An oil cylinder that balances a robot arm works at up to 300 bar. One part must connect its tube to everything that holds, shows or limits the pressure.

Distances run along the tube from the plane of its two oil ports, which are 8 mm holes on opposite sides.
- Tube: 71 mm outside, but 68 mm for 5 mm either side of the ports' plane, with 15° cones that lead an O-ring over the ports. A step up to 72 mm lies 47 mm rearward. A groove for locking, 69 mm across, runs from 29.5 to 38 mm rearward.
- Two accumulators with M18 × 1.5 threads lie rearward along the tube, one on each port's side. Each is 126 mm across; its first 32 mm is a slim neck.
- A gauge and a bursting disc for 400 bar, both M12 × 1.5, readable from one side.
- A filling coupling, M16 × 1.5.
- The part must slide on from the tube's front end and not be welded.
- 1,000 a year.

Drilled passages in one steel block replace pipes, so the manifold is cut from S355 plate and milled to 276 × 46 × 44 mm, swelling to a 98 mm collar round the tube.

Two O-rings, 15 mm either side of the ports, seal it. Being equal in size, they leave no oil force along the tube, and two M8 set screws in the tube's groove are enough to hold it. The collar reaches 24 mm further back, there 96 mm across, to carry them, beside the accumulators' slim necks.

The accumulators stand 102 mm from the tube's centre: 102 − 63 − 36 leaves 3 mm beside the tube. A 10 mm gallery runs in from each end, past the accumulator and gauge ports. One end takes the filling coupling, the other a plug. The bursting disc faces the same way as the gauge, so a jet from its end would hit whoever reads the gauge. The plug's designer is therefore asked for a closed end and four 4 mm cross holes, 15 mm above the seal. They send the oil out along the block's face, and the collar, which stands 26 mm proud of that face, screens the gauge. The plug's model still lacks these holes.

The wall is thinnest at the O-ring grooves, 11 mm. There 300 bar gives about 120 MPa. The 400 bar at which the disc bursts gives about 160 MPa, which is about half of the steel's yield.

The part in build123d (millimetres):

```python
"""Manifold. z runs forward along the tube, and the plane of the tube's oil ports lies at z = 340."""

import math
from typing import NamedTuple
from build123d import *

LEAD_IN = 0.8
PITCH = {3: 0.5, 4: 0.7, 5: 0.8, 6: 1, 8: 1.25, 10: 1.5, 12: 1.75, 16: 2, 20: 2.5, 24: 3}
WAYS = {"+X": (1, 0, 0), "-X": (-1, 0, 0), "+Y": (0, 1, 0), "-Y": (0, -1, 0), "+Z": (0, 0, 1), "-Z": (0, 0, -1)}
CUT = Mode.SUBTRACT


def facing(way, x=0, y=0, z=0):
    """The plane through a point that looks along an axis."""
    return Plane((x, y, z), x_dir=(0, 1, 0) if way[1] == "X" else (1, 0, 0), z_dir=WAYS[way])


def shift(plane, u=0, v=0, w=0):
    return Plane(plane.location * Pos(u, v, w))


def outline(corners, arcs=False):
    """A sketch through corners (u, v); a third number rounds the corner over that length of each side, with a parabola or an arc."""
    spots, bends = [Vector(c[0], c[1]) for c in corners], []
    for k, corner in enumerate(corners):
        sides = [p - spots[k] for p in (spots[k - 1], spots[(k + 1) % len(spots)])]
        backs = [min(corner[2] if len(corner) > 2 else 0, 0.46 * side.length) for side in sides]
        bends.append([spots[k] + side.normalized() * (min(backs) if arcs else back) for side, back in zip(sides, backs)])
    edges = []
    for k, (start, end) in enumerate(bends):
        if start != end:
            edges.append(Edge.make_tangent_arc(start, spots[k] - start, end) if arcs else Edge.make_bezier(start, spots[k], end))
        edges.append(Edge.make_line(end, bends[(k + 1) % len(bends)][0]))
    return Face(Wire(edges))


def panel(u0, u1, v0, v1, corner=0):
    """A rectangle, with corners of that radius."""
    with BuildSketch() as sketch:
        with Locations(((u0 + u1) / 2, (v0 + v1) / 2)):
            RectangleRounded(u1 - u0, v1 - v0, corner) if corner else Rectangle(u1 - u0, v1 - v0)
    return sketch.face()


def disc(d, *centres):
    with BuildSketch() as sketch:
        with Locations(*(centres or [(0, 0)])):
            Circle(d / 2)
    return sketch.sketch


def pull(sketch, start, end, plane=Plane.XY, mode=Mode.ADD):
    """Extrudes a sketch between two heights over a plane."""
    extrude(plane.offset(start).location * sketch, end - start, dir=plane.z_dir, mode=mode)


class Seat(NamedTuple):
    """A round machined face, with the wall that rises from it toward the tool."""
    floor: Plane
    d: float
    height: float
    spigot: float = 0  # diameter left standing in the middle
    mouth: float = 0  # length of a fitting bore, which has a lead-in if it ends in a face


class Pocket(NamedTuple):
    """An oblong machined face, with the wall that rises from it toward the tool."""
    floor: Plane
    length: float
    width: float
    height: float
    corner: float = 10


class Holes(NamedTuple):
    """A pattern of holes into a face: drilled, reamed, or tapped to the length of thread."""
    face: Plane
    at: list
    d: float
    depth: float
    thread: float = 0
    reamed: bool = False
    pitch: float = 0
    point: float = 140

    @property
    def drill(self):
        return round(self.d - (self.pitch or PITCH[self.d]), 2) if self.thread else self.d


def tapped(face, at, d, thread):
    return Holes(face, at, d, thread + 3 * PITCH[d], thread)


def cutter(feature):
    """The room that a seat, a pocket or one hole takes, about z."""
    if isinstance(feature, Pocket):
        return Solid.extrude(panel(-feature.length / 2, feature.length / 2, -feature.width / 2, feature.width / 2, feature.corner), (0, 0, feature.height))
    r = feature.d / 2
    if isinstance(feature, Seat):
        lead = [(r, feature.mouth - LEAD_IN), (r + LEAD_IN, feature.mouth), (r + LEAD_IN, feature.height)] if 0 < feature.mouth < feature.height else [(r, feature.height)]
        profile = [(feature.spigot / 2, 0), (r, 0), *lead, (feature.spigot / 2, feature.height)]
    else:
        core = feature.drill / 2
        thread = [(r, -feature.thread), (core, -feature.thread)] if feature.thread else []
        profile = [(0, 0.5), (r, 0.5), *thread, (core, -feature.depth), (0, -feature.depth - core / math.tan(math.radians(feature.point / 2)))]
    return Solid.revolve(Plane.XZ.location * outline(profile), 360, Axis.Z)


def machine(features):
    """Cuts seats, pockets and holes from the part in hand."""
    tools = []
    for feature in features:
        planes = [shift(feature.face, *at) for at in feature.at] if isinstance(feature, Holes) else [feature.floor]
        tools += [plane.location * cutter(feature) for plane in planes]
    add(tools, mode=CUT)


ONE = [(0, 0)]


def bore(face, d, depth):
    """A fitting bore into a machined face."""
    return Seat(face.offset(-depth), d, depth + 0.5, mouth=depth)


def oil_hole(face, depth, thread=13):
    """For an M16 x 1.5 plug, DIN 908."""
    return Holes(face, ONE, 16, depth, thread, pitch=1.5)


def radial(plane, radius, angle, height=0):
    """The plane that looks outward from a place round another plane's normal."""
    return Plane(plane.location * Rot(0, 0, angle) * facing("+X", radius, 0, height).location)


MANIFOLD, MANIFOLD_AT, MANIFOLD_BORE, COLLAR_D, COLLAR_FROM = (276, 46, 44), 340, 71, 98, 294
ACCUMULATOR_OUT = 102
MANIFOLD_BACK = facing("-Z", z=MANIFOLD_AT - MANIFOLD[2] / 2)
GAUGE_PORTS = [facing("-X", -MANIFOLD[1] / 2, y, MANIFOLD_AT) for y in (76, -76)]
GALLERY_PORTS = [facing(way, 0, WAYS[way][1] * MANIFOLD[0] / 2, MANIFOLD_AT) for way in ("+Y", "-Y")]
COLLAR_BACK, COLLAR_LENGTH = facing("-Z", z=COLLAR_FROM), MANIFOLD_AT + MANIFOLD[2] / 2 - COLLAR_FROM
MANIFOLD_GROOVES = [Seat(facing("-Z", z=MANIFOLD_AT + side * 15 + 2), MANIFOLD_BORE + 4.7, 4) for side in (-1, 1)]
COLLAR_GROOVE = (MANIFOLD_BORE - 2, COLLAR_FROM + 8, COLLAR_FROM + 16.5)  # in the tube, for the collar's two set screws
COLLAR_LOCKS = [radial(Plane.XY, COLLAR_D / 2 - 1, angle, sum(COLLAR_GROOVE[1:]) / 2) for angle in (0, 180)]
MANIFOLD_CUTS = [bore(COLLAR_BACK, MANIFOLD_BORE, COLLAR_LENGTH + 0.5), *(tapped(face, ONE, 8, 16) for face in COLLAR_LOCKS),
                 *(cut for face in GALLERY_PORTS for cut in (oil_hole(face, 18), Holes(face, ONE, 10, MANIFOLD[0] / 2 - 33))),
                 Holes(MANIFOLD_BACK, [(0, ACCUMULATOR_OUT), (0, -ACCUMULATOR_OUT)], 18, 22, 14, pitch=1.5),
                 *(Holes(face, ONE, 12, MANIFOLD[1] / 2, 13, pitch=1.5) for face in GAUGE_PORTS)]


def manifold_outline():
    with BuildSketch() as sketch:
        RectangleRounded(MANIFOLD[1], MANIFOLD[0], 8)
        Circle(COLLAR_D / 2)
        fillet(sketch.vertices().filter_by(lambda v: 10 < abs(v.Y) < COLLAR_D / 2), 16)
    return sketch.face()


thick = MANIFOLD[2]
with BuildPart() as block:
    pull(manifold_outline(), MANIFOLD_AT - thick / 2, MANIFOLD_AT + thick / 2)
    pull(disc(COLLAR_D - 2), COLLAR_FROM, MANIFOLD_AT)
    machine(MANIFOLD_CUTS + MANIFOLD_GROOVES)

result = block.part
```
